Please design the rack that holds 50 tubes on a vortex mixer and on the bench. We need 2,000 a year.

Take the underside as datum. It lies on a flat pad of 305 x 178 mm and may not overhang it. The tubes stand upright from above:

- 16 x 100 mm, round-ended, 20 g filled, cap 18 mm. In and out with 5 N at most, and held if the rack tips over. Caps at least 5 mm apart.
- 13 x 75 and 13 x 100 mm, 12.2 to 13 mm across. These must lift out freely.

At least 30 mm of the shortest tube must show. No tube may drop through when the rack is carried. On the mixer a padded plate bears on the caps, and each large tube pushes sideways with up to 2.5 N.

It works at 4 to 40 °C and is rinsed with water and wiped briefly with 70% ethanol. The maker is a foam converter, whose die press stops at 12 mm thickness and laser at 25 mm.

Two tube sizes share each hole, so the hole has to be loose on one and tight on the other. A 13.5 mm bore leaves a 13 mm tube 0.5 mm of play and is stretched 2.5 mm by a 16 mm tube. In soft polyurethane foam, at about 3 kPa and a friction of 0.5, that grips with an estimated 2.5 N, to be confirmed on a sample.

The bores are blind, because the loose tubes would fall through open ones. They are 37 mm deep over an 8 mm floor, so a 75 mm tube shows 38 mm.

Ten columns at 23.7 mm and five rows at 24 mm keep the caps of upright tubes at least 5.7 mm apart and leave webs of at least 10.2 mm. The block is 245 x 132 x 45 mm, well inside the pad.

At 45 mm it is too thick for the die press or the laser. The blank is sawn from slab and the bores are routed in one set-up, which suits straight walls and a single bore size.

The part in FreeCAD (millimetres):

```python
"""Rack."""

import FreeCAD as App
import Part
from FreeCAD import Vector

LENGTH = 245
WIDTH = 132
HEIGHT = 45
COLUMNS = 10
ROWS = 5
PITCH_X = 23.7
PITCH_Y = 24
BORE_D = 13.5
FLOOR = 8
BORE_DEPTH = HEIGHT - FLOOR

rack = Part.makeBox(LENGTH, WIDTH, HEIGHT, Vector(-LENGTH / 2, -WIDTH / 2, 0))

bores = []
for i in range(COLUMNS):
    for j in range(ROWS):
        x = (i - (COLUMNS - 1) / 2) * PITCH_X
        y = (j - (ROWS - 1) / 2) * PITCH_Y
        bores.append(Part.makeCylinder(BORE_D / 2, BORE_DEPTH, Vector(x, y, FLOOR)))

result = rack.cut(bores)
Part.show(result)
```
